A removable cover forms one sloping side of a display rover's body and closes an opening 430 mm wide in front of its battery. Sizes run from the middle of the body's lower edge, up the slope. The deck's ridge lies 393.7 mm up. The body's straight edge is 1,000 mm long at the foot and 620 mm at the deck. A bracket at the top needs M4 threads at ±31 mm, 345.7 and 373.7 mm up. Two lower latches need M5 threads at ±258 and ±336 mm, 46 mm up. An instrument panel of 300 × 200 mm needs M4 threads at 0 and ±138 mm, 94 and 276 mm up. One person lifts the cover off. It is indoors, in view of the public; two are needed a year.

The cover carries only itself and a panel, so a flat laser-cut sheet is enough. In 2 mm 5052 it weighs about 1.3 kg, easy for one person to lift.

It is a trapezium, 815 mm wide at the foot and 490 mm at the top. Even at the top it overlaps the opening by 30 mm on each side. It begins 4 mm above the body's edge and ends 8 mm short of the ridge, so it does not touch either when it is hung. Its corners are rounded to 16 mm, since people handle it.

Two millimetres of aluminium hold fewer than three turns of an M4 thread. All 14 threads are therefore clinch nuts on the back, in 5.4 mm holes for M4 and 6.4 mm for M5. The laser cuts these holes with the outline, so the sheet needs no second set-up before the nuts go in.

The model, in FreeCAD:

```python
"""Side petal."""

from math import cos, radians

import FreeCAD as App
import Part
from FreeCAD import Vector

WAIST_Z = 810
DECK_Z = 1180
SIDE_SLOPE = 20
PETAL_T = 2
SIDE_PETAL = (815, 490)
SIDE_LATCH = 297
LATCH_ARM = 39
LATCH_RISE = 46
HINGE_SCREWS = 31
HINGE_ROWS = (48, 20)
PANEL_H = 200
PANEL_AT = 185
BAR_W = 18
BAR_SCREWS = 138
CLINCH_HOLE = {4: 5.4, 5: 6.4}
BAR_HOLES = [(x, 0) for x in (-BAR_SCREWS, 0, BAR_SCREWS)]
BAR_AT = [(0, side * (PANEL_H - BAR_W) / 2) for side in (-1, 1)]
PANEL_HOLES = [(x, y) for _, y in BAR_AT for x, _ in BAR_HOLES]


def petal_length(slope):
    return (DECK_Z - WAIST_Z) / cos(radians(slope))


def hinge_holes(slope):
    """The screws of the top bracket in the petal, from the body's lower edge."""
    sides = (-HINGE_SCREWS, HINGE_SCREWS)
    return [Vector(x, petal_length(slope) - row, 0) for row in HINGE_ROWS for x in sides]


def drill(shape, places, d, depth):
    """Holes that go down the -z of each place."""
    return shape.cut([Part.makeCylinder(d / 2, depth, place - Vector(0, 0, depth)) for place in places])


widths = SIDE_PETAL
slope = SIDE_SLOPE
latch = SIDE_LATCH
panel = [Vector(x, PANEL_AT + y, 0) for x, y in PANEL_HOLES]

top = petal_length(slope) - 8
corners = [(-widths[0] / 2, 4), (widths[0] / 2, 4), (widths[1] / 2, top), (-widths[1] / 2, top)]
points = [Vector(x, y, -PETAL_T) for x, y in corners]
petal = Part.Face(Part.makePolygon(points + points[:1])).extrude(Vector(0, 0, PETAL_T))
petal = petal.makeFillet(16, [e for e in petal.Edges if e.BoundBox.ZLength > PETAL_T / 2])
petal = drill(petal, hinge_holes(slope) + panel, CLINCH_HOLE[4], PETAL_T)
petal = drill(petal, [Vector(x + arm, LATCH_RISE, 0) for x in (-latch, latch) for arm in (-LATCH_ARM, LATCH_ARM)], CLINCH_HOLE[5], PETAL_T)

result = petal
Part.show(result)
```
